- Carries all the bending of a drone's detachable outer wing into the inner wing.
- Datum: the point at the seam where the two wings' spar axes meet.
- Inboard: a carbon tube with a 20.1 mm bore, open for more than 250 mm. The panel slides off here in the field.
- Outboard: a carbon tube, also with a 20.1 mm bore, open for more than 250 mm. The joiner stays in this one.
- The outboard axis points 6.5° further down than the inboard one. Both tubes end about 8 mm from the datum.
- Load: 80 N·m at the seam, from 195 N of lift 0.4 m out, at 3 g.
- Dust and rain at the seam. Every gram flies.
- 120 a year.

The bores set the diameter at 20 mm; wall and alloy remain. A 3 mm wall leaves a section modulus of about 597 mm³, so 80 N·m gives 134 MPa. That is less than a third of the yield strength of 7075-T6. Compared with a solid bar, the tube weighs half and loses only 24% of the section modulus.

One bend of 6.5° follows the wing's kink. A radius of 140 mm keeps the stretch at the outside near 7%, close to what this hard alloy allows, so the first bends need a crack check. The curve ends 8 mm from the datum, where the carbon tubes begin. A milled elbow would waste most of its bar.

The legs are 210 mm inboard and 170 mm outboard. Long engagement keeps the side pressure on the carbon low; the sliding side gets more, since no adhesive helps it there. Both ends are chamfered by 0.5 mm to find their bores.

The joiner is hard anodised all over, 25 µm thick, after bending and the crack check. A bare one misses the need at a wet seam: where rain bridges aluminium and carbon, the aluminium corrodes, and the joiner pits or seizes in the sliding bore. The coat adds about 0.025 mm to the diameter and leaves 0.075 mm of play in the bores. It is sealed from the inboard end to the far end of the bend; the rest of the outboard leg stays unsealed, since adhesive grips a sealed coat poorly.

The part in FreeCAD (millimetres):

```python
"""Wing joiner."""

import math
import FreeCAD as App
import Part
from FreeCAD import Vector

LEAD_IN = 0.5
DIHEDRAL = 6
DROOP = 0.5
JOINER_D, JOINER_WALL, JOINER_RADIUS, JOINER_IN, JOINER_OUT = 20, 3, 140, 210, 170  # the diameter before hard anodising, which adds 0.025
d = JOINER_D
bore = JOINER_D - 2 * JOINER_WALL
radius = JOINER_RADIUS
before = JOINER_IN
after = JOINER_OUT
angle = DIHEDRAL + DROOP

# the bend starts and ends this far from the corner of the path
tangent = radius * math.tan(math.radians(angle / 2))
centre = Vector(-tangent, 0, -radius)
direction = Vector(math.cos(math.radians(angle)), 0, -math.sin(math.radians(angle)))
start = Vector(-before, 0, 0)
end = direction * after


def disc(r):
    return Part.Face(Part.Wire(Part.Circle(start, Vector(1, 0, 0), r).toShape()))


section = disc(d / 2).cut(disc(bore / 2)).Faces[0]
bend_start = section.translated(Vector(before - tangent, 0, 0))
bend_end = bend_start.rotated(centre, Vector(0, 1, 0), angle)

inner = section.extrude(Vector(before - tangent, 0, 0))
bend = bend_start.revolve(centre, Vector(0, 1, 0), angle)
outer = bend_end.extrude(direction * (after - tangent))
bent = inner.multiFuse([bend, outer]).Solids[0]

rims = [
    e for e in bent.Edges
    if isinstance(e.Curve, Part.Circle)
    and abs(e.Curve.Radius - d / 2) < 1e-4
    and min(e.Curve.Center.distanceToPoint(p) for p in (start, end)) < 1e-3
]
bent = bent.makeChamfer(LEAD_IN, rims)

result = bent.Solids[0]
Part.show(result)
```
